An air table for paper stacks is a shallow box, cantilevered from its rear edge. This part closes the flat section from below.

- From the table's left edge (x = 0), flush with the outside of a 25 mm rim, to the middle of a second 25 mm rim at x = 814.5 mm. The next floor panel begins 3 mm beyond that line. Leave 3 mm before it too, for a joint 6 mm wide.
- Front to rear: 1,025 mm between two upright plates.
- Eight ribs, 12 mm wide, run front to rear, the first at x = 90.5 mm, then every 91 mm. The top skin is already fixed to them, so they can't be reached from inside.
- Air inside reaches 250 mbar and must not leak.
- With 300 kg aboard, bending puts about 50 kN of compression into this panel.
- The table passes close above the pile, so thickness counts.
- 100 a year.

The panel has two jobs, and 6 mm sheet does both. As the lower flange of the table it carries 50 kN over 811 × 6 mm, about 10 MPa. As an air wall it hangs from its plug welds, 140 mm apart along each rib, since the pressure pushes it off the ribs between them. There 0.025 MPa bends it to roughly 0.025 × 140² / (2 × 6²) = 7 MPa, and perhaps twice that beside the plugs, which is still little for steel.

Since the box is closed from below, the ribs must be joined through the floor. It has 56 slots, seven over each rib, 30 × 8 mm. They lie within the rib's 12 mm width, so plug welds fill them onto solid steel and seal them. They share the shear between floor and skin, which the rims would otherwise carry alone.

The outline is a plain 811.5 × 1,024 mm rectangle, welded airtight all round. At the full 1,025 mm it would have no play between the two upright plates, so a floor cut slightly long, or plates drawn together by their welds, would keep it out. The missing 1 mm leaves 0.5 mm at each end for the weld to close. Laser cutting makes outline and slots in one operation. The outline's edges and the slots' outer edges are broken by 0.3 mm.

The model, in CadQuery:

```python
"""Table floor, the right way up: z = 0 is its underside and y = 0 the face of the upright plate behind it. The table's left edge, the brief's x = 0, is at x = -717 here."""

import cadquery as cq


def row(first, pitch, count):
    return [first + k * pitch for k in range(count)]


def centred(pitch, count, middle=0):
    return row(middle - pitch * (count - 1) / 2, pitch, count)


def grid(xs, ys):
    return [(x, y) for x in xs for y in ys]


def pair(apart, middle=0):
    return centred(apart, 2, middle)


EDGE_BREAK = 0.3  # pieces too large for the tumbler have their cut edges brushed back by hand
RAIL = {35: (34, 29, 25, 80, 9, 14, 12), 25: (23, 22, 16.6, 60, 7, 11, 9), 20: (20, 17.5, 14.6, 60, 6, 9.5, 8.5)}
BLOCK = {35: (55, 7.5, 70, 112, 80, 50, 50, 8, 13), 25: (40, 5.5, 48, 84, 58, 35, 35, 6, 8), 20: (30, 4.6, 44, 56, 30, 0, 32, 5, 6)}
LIFT_SEAT_Y = RAIL[35][1]
CARRIAGE_T = 18
CARRIAGE_Y = LIFT_SEAT_Y - BLOCK[35][0]
BEAM = 180
FLANGE_T = 17
BEAM_BACK = CARRIAGE_Y - CARRIAGE_T - FLANGE_T
BEAM_FRONT = BEAM_BACK - BEAM
PAD_T = 14
PAD_Y = BEAM_FRONT - PAD_T
SLIDE_Y = PAD_Y - BLOCK[25][0]
SLIDE_T = 33
TABLE_LEFT = -717
TABLE_FRONT = -1365
TABLE_BACK = SLIDE_Y - SLIDE_T
FASCIA_T = 12
TABLE_D = TABLE_BACK - TABLE_FRONT - FASCIA_T
FLOOR_T = 6
FLOOR_PLAY = 0.5  # at each end, to enter between the upright plates; the weld closes it
RIM_W = 25
SLOPE_X = 110
FLOOR_SEAM = pair(6, SLOPE_X - RIM_W / 2)
PLUG_L = 30
PLUG_W = 8
VALVE_PITCH = 91
VALVE_X = row(-672, VALVE_PITCH, 9)
RIB_X = [x + VALVE_PITCH / 2 for x in VALVE_X[:-1]]

# plug welds to the ribs fill these
plugs = (
    cq.Workplane("XY")
    .pushPoints(grid(RIB_X, centred(140, 7, -TABLE_D / 2)))
    .slot2D(PLUG_L, PLUG_W, 90)
    .extrude(FLOOR_T)
)

floor = (
    cq.Workplane("XY", origin=(TABLE_LEFT, FLOOR_PLAY - TABLE_D, 0))
    .box(FLOOR_SEAM[0] - TABLE_LEFT, TABLE_D - 2 * FLOOR_PLAY, FLOOR_T, centered=False)
    .faces(">Z").edges().chamfer(EDGE_BREAK)
    .cut(plugs)
    .faces("<Z").edges().chamfer(EDGE_BREAK)  # the outline and the slots
)

result = floor
```
